This piece closes the rear of a hospital cart's base, between side members 410 mm apart and 80 mm high, within a depth of 24 mm. Measured from its centre, M5 screws hold end plates on its outer face at 173 mm each way, 10 and 30 mm above and below; inside, a control panel at 99 mm each way, 10 mm above and below; and a lid bracket at 22 mm each way, 30 mm above. The floor screws on from below with M5 at 60 and 180 mm each way.

The panel's three controls, 28 mm across, sit at mid-height, in the middle and 52 mm each way, and are worked from behind. A lid lies on top over a seal 6 mm wide that needs 6 mm of depth; fingers lift it by an edge overhanging 4 mm. At most 1,000 N passes between floor and end plates. Twelve a year.

Nearly every fixing lies on a 20 mm pitch, so I start from 20 x 80 mm slotted profile in 6063-T6, sawn to 410 mm. Its four slots a side take sliding M5 nuts at all the given heights. The bottom slot takes the floor screws, and the top one, 6.5 mm deep, takes the seal.

A 176 x 40 mm window lets hands reach the controls, which stay mostly within the rail's depth. It leaves one 20 mm cell of profile above and below, and ends 11 mm short of the panel screws. The lower cell can carry the floor's load alone: all 1,000 N on the two screws at 60 mm, 113 mm inside the end plates' screws, bend it with at most 500 N x 113 mm = 56.5 N m. That is about 126 N/mm², below the 170 N/mm² at which 6063-T6 yields, and the upper cell's help lowers it.

For the fingers I mill a notch 80 mm wide and 15.5 mm high into the outer face under the lid. It is only 3.5 mm deep, because that leaves 1 mm of wall to the seal's slot. It thins the upper cell, which the floor's load doesn't need. Window and notch are both milled from outside in one setting, and the rail is anodised against disinfectant.

The part in CadQuery (millimetres):

```python
"""Rear rail. z points out of the base."""

import cadquery as cq

BASE_W = 450
RAIL_T, RAIL_H, SLOT_PITCH = 20, 80, 20
INNER_W = BASE_W - 2 * RAIL_T
SLOT_ROWS = [SLOT_PITCH * (k - 1.5) for k in range(4)]
SLOT_HALF = [(4.6, 0), (3.1, 1.5), (3.1, 1.8), (5.5, 1.8), (5.5, 3.4), (2.4, 6.5)]  # 20 series V-slot, slot 6: across, deep
VOID_QUARTER = [(6.5, 2.4), (2.7, 6.2), (2.7, 8.2)]  # hollow between two cells
CORE_D = 4.2
WINDOW_W, WINDOW_H, WINDOW_R = 176, 40, 6  # recess for the switch panel
FINGER_NOTCH = (80, 15.5, 3.5)
FINGER_R = 6


def rail_outline():
    """The outer edge of the profile as (height, thickness), with its ten slots."""
    slot = [(-u, v) for u, v in SLOT_HALF] + SLOT_HALF[::-1]
    half = [(-RAIL_H / 2, -RAIL_T / 2), *[(row + u, v - RAIL_T / 2) for row in SLOT_ROWS for u, v in slot],
            (RAIL_H / 2, -RAIL_T / 2), *[(RAIL_H / 2 - v, u) for u, v in slot]]
    return half + [(-a, -b) for a, b in half]


def rail_voids():
    half = VOID_QUARTER + [(-a, b) for a, b in VOID_QUARTER[::-1]]
    return [[(k * SLOT_PITCH + a, b) for a, b in half + [(-a, -b) for a, b in half]] for k in (-1, 0, 1)]


def profile(length):
    rail = cq.Workplane("YZ").polyline(rail_outline()).close()
    for void in rail_voids():
        rail = rail.polyline(void).close()
    return (
        rail.pushPoints([(row, 0) for row in SLOT_ROWS])
        .circle(CORE_D / 2)
        .extrude(length / 2, both=True)
    )


wide, high, deep = FINGER_NOTCH
window = cq.Workplane("XY").box(WINDOW_W, WINDOW_H, 2 * RAIL_T).edges("|Z").fillet(WINDOW_R)
notch = (
    cq.Workplane("XY")
    .box(wide, 2 * high, deep, centered=(True, True, False))
    .edges("|Z")
    .fillet(FINGER_R)
    .translate((0, RAIL_H / 2, RAIL_T / 2 - deep))
)

result = profile(INNER_W).cut(window).cut(notch)
```
